The lid of a small diaphragm pump connects two hoses, 2.3 mm in bore and 3.6 mm outside, and clamps a 0.5 mm rubber valve sheet at pressures up to 40 kPa; each pipette controller has one, which makes 10,000 a year. On a 24 x 23.5 mm joint face, with its centre as datum and x toward the edge where the hoses leave, the flush sheet has 3.4 mm flaps in 5.4 mm holes: the suction flap at (3.5, -4) mm must close against the lid, and the pressure flap at (3.5, 4) mm must lift into it. A 2.8 mm dowel rises 1 mm at (-5.5, 0) mm, and beneath a 5.5 mm plate the pump's frame has 1.75 mm pilot holes, 6.2 mm deep, at 19 x 18 mm.

The two flaps ask for opposite shapes. The suction flap lies on the flat face and overlaps a 1.8 mm port by 0.8 mm all round. The pressure flap gets a pocket 5.4 mm wide and 2.8 mm deep to lift into, which leaves a 1.2 mm roof in the 4 mm lid.

A ridge 0.7 mm wide and 0.12 mm high surrounds each flap. It squeezes the sheet by 0.12/0.5 = 24%, so air can't pass from one valve to the other.

I mould the lid in ABS. Both spigots leave the same edge in parallel, so one slide cores both.  The spigots are 2.7 mm thick with a 3.0 mm barb, which stretches the hose.

At the corners the lid steps down to 2 mm. A 13 mm screw then bites 13 - 2 - 5.5 = 5.5 mm into the frame. Through the full 4 mm it would bite only 3.5 mm.

The model, in build123d:

```python
"""Port cover."""

from build123d import *

RIB_DRAFT = 0.6
PLAY = 0.2
SPIGOT_D = 2.7
SPIGOT_L = 4.5
AIR_D = 0.9
HOSE_BORE = 2.3
BARB_D, BARB_TIP, BARB_L = 1.3 * HOSE_BORE, 2.2, 1.2
PUMP_W = 23.5
HEAD_L = 24
HEAD_SCREWS = (19, 18)
LID_T = 4
LID_SEAT = 2
BEAD_W = 0.7
BEAD_H = 0.12
DOWEL_X = -5.5
DOWEL_D = 2.8
FLAP_X = 3.5
FLAP_Y = 4
RELIEF_D = 5.4
UP = (Align.CENTER, Align.CENTER, Align.MIN)


def turned(*profile):
    """A body of revolution about z through (radius, z) corners."""
    with BuildPart() as body:
        with BuildSketch(Plane.XZ):
            Polygon(*profile, align=None)
        revolve(axis=Axis.Z)
    return body.part


def spigot(tip):
    """A barbed tail for the silicone hose, along z."""
    return turned((0, 0), (SPIGOT_D / 2, 0), (SPIGOT_D / 2, tip - BARB_L), (BARB_D / 2, tip - BARB_L), (BARB_TIP / 2, tip), (0, tip))


def airway(tip, d=AIR_D):
    """The bore of a spigot, drafted."""
    return turned((0, 0), (d / 2 - 0.12, 0), (d / 2, tip), (0, tip))


def head_slab(thick):
    with BuildPart() as slab:
        with BuildSketch():
            RectangleRounded(HEAD_L, PUMP_W, 0.6)
        extrude(amount=thick, taper=RIB_DRAFT)
        with GridLocations(*HEAD_SCREWS, 2, 2):
            Cone(1.15, 1.25, thick, align=UP, mode=Mode.SUBTRACT)
    return slab.part


with BuildPart() as cover:
    add(head_slab(LID_T))
    with BuildSketch(Plane.XY.offset(LID_SEAT)):
        with GridLocations(HEAD_L, PUMP_W, 2, 2):
            RectangleRounded(10, 10.5, 2.4)
    extrude(amount=LID_T, mode=Mode.SUBTRACT)
    with Locations((DOWEL_X, 0)):
        Cylinder((DOWEL_D + PLAY) / 2, 2, align=UP, mode=Mode.SUBTRACT)
    with BuildSketch():  # a sealing bead round each flap; the suction flap lies flat on the face itself
        with Locations((FLAP_X, -FLAP_Y), (FLAP_X, FLAP_Y)):
            Circle(RELIEF_D / 2 + 0.3 + BEAD_W)
            Circle(RELIEF_D / 2 + 0.3, mode=Mode.SUBTRACT)
    extrude(amount=-BEAD_H)
    reach = HEAD_L / 2 + SPIGOT_L - FLAP_X
    for y, d in ((-FLAP_Y, 1.8), (FLAP_Y, RELIEF_D)):  # suction port, room for the pressure flap
        with Locations(Location((FLAP_X, y, LID_T / 2), (0, 90, 0))):
            add(spigot(reach))
            add(airway(reach), mode=Mode.SUBTRACT)
        with Locations((FLAP_X, y)):
            Cylinder(d / 2, LID_T - 1.2, align=UP, mode=Mode.SUBTRACT)

result = cover.part
```
